- Closes the rear of a thruster's propeller hub, smooths the flow behind it and holds two water-lubricated bushes in line.
- Datum: rear face of the hub's 2 mm web; distances run aft. The web is the end of a boss 32.96 mm across, which stands 3.2 mm proud of the hub's 43 mm rim.
- The web has a 20 mm hole in its middle, in which the front bush's flange stands, and three 2.7 mm holes on a 12.5 mm radius, for screws from the front.
- Each bush is 15.1 mm across and 9 long under a 19 mm flange, 2 thick. The front flange seats at 0 and faces forward; the rear one seats at 22.3 and faces aft.
- A fixed 19 mm disc stands from 24.5 to 27 mm, with a nut behind it. Another, 2 mm thick, stands 2.2 mm forward of the datum, so the bushes have 0.4 mm of end play between the two.
- Thrust of 110 N either way, at 2,300 r/min.
- Sea water and sand; 350 needed yearly.

The bushes must share one axis, so a single 15 mm bore runs right through and grips each by 0.1 mm. Acetal does not corrode, turns cleanly from rod and takes threads, so no inserts are needed.

Forward thrust pulls on the screws. Three M2.5 × 10 screws leave 8 mm in the cap, and 110 / 3 = 37 N on each is little for that length of thread. The rim stops 0.1 mm short of the hub's, so the screws clamp the web and not the edge.

Outside, the cap carries on the hub's 43 mm and tapers to 29.5 at about 19 degrees, with a rounded start. A recess 21 mm across and 3.5 deep seats the rear flange and leaves 1 mm round the fixed disc. The price of acetal is that it swells in warm water and takes up some of the bushes' end play.

The part in CadQuery (millimetres):

```python
"""Tail cap. Z points forward; the brief's datum, the rear face of the hub's web, lies at z = -44.2."""

import cadquery as cq

LEAD = 0.3  # lead-in chamfer
PITCHES = {2: 0.4, 2.5: 0.45, 3: 0.5, 4: 0.7, 5: 0.8, 6: 1.0, 12: 1.0}
SPINDLE_AT = -40
HUB_D = 43
LAND_AT, CAP_END_AT, CAP_TAPER_AT, CAP_END_D, CAP_BLEND = -41, -70, -50.5, 29.5, 12
CAP_AT = LAND_AT - 0.1  # the rim stands clear, so that the screws clamp the web
WEB_T = 2
CAP_PILOT_D = 33
CAP_SCREW_R = 12.5
CAP_SCREW_L = 10
CAP_SCREW_GRIP = CAP_SCREW_L - WEB_T
END_PLAY = 0.4
BUSH_D = 15
BUSH_FLANGE_T = 2
CAP_RECESS_D, CAP_RECESS_AT = 21, CAP_END_AT + 3.5
WASHER_T = 2
JOURNAL_FRONT_AT = SPINDLE_AT - WASHER_T
WEB_AT = JOURNAL_FRONT_AT - END_PLAY / 2 - BUSH_FLANGE_T


def half_section(*corners):
    """The outline of a turned piece from corners (diameter, z); a third number is a chamfer there, or if negative a radius."""
    points = [(c[0] / 2, c[1]) for c in corners]
    outline = cq.Sketch().polygon(points + points[:1])
    for d, z, size in (c for c in corners if len(c) == 3):
        corner = outline.reset().vertices(cq.selectors.NearestToPointSelector((d / 2, z, 0)))
        outline = corner.chamfer(size) if size > 0 else corner.fillet(-size)
    return cq.Workplane("XZ").placeSketch(outline.reset())


def blind(thread, grip):
    """Depths of full thread and of the drill's shoulder for a screw that enters by grip."""
    threaded = grip + 1.5 * PITCHES[thread] + 0.1
    return round(threaded, 1), round(threaded + 1.5 * PITCHES[thread] + 0.2, 1)


def tapped_hole(thread, grip, point=0.18):
    """A blind tapped hole down from z = 0: the thread at its major diameter, then the tap drill with its point."""
    threaded, drilled = blind(thread, grip)
    core = thread - PITCHES[thread]
    return half_section(
        (0, 0.5), (thread, 0.5), (thread, -threaded), (core, -threaded), (core, -drilled), (0, -drilled - point * core)
    ).revolve(360, (0, 0, 0), (0, 1, 0))


cap = half_section(
    (BUSH_D, CAP_RECESS_AT, LEAD), (CAP_RECESS_D, CAP_RECESS_AT), (CAP_RECESS_D, CAP_END_AT), (CAP_END_D, CAP_END_AT, -0.6),
    (HUB_D, CAP_TAPER_AT, -CAP_BLEND), (HUB_D, CAP_AT, LEAD), (CAP_PILOT_D, CAP_AT), (CAP_PILOT_D, WEB_AT), (BUSH_D, WEB_AT, LEAD)
).revolve(360, (0, 0, 0), (0, 1, 0))

screw_hole = tapped_hole(2.5, CAP_SCREW_GRIP).val()
screw_holes = (
    cq.Workplane("XY", origin=(0, 0, WEB_AT))
    .polarArray(CAP_SCREW_R, 0, 360, 3)
    .eachpoint(lambda loc: screw_hole.moved(loc), useLocalCoordinates=True)
)

result = cap.cut(screw_holes)
```
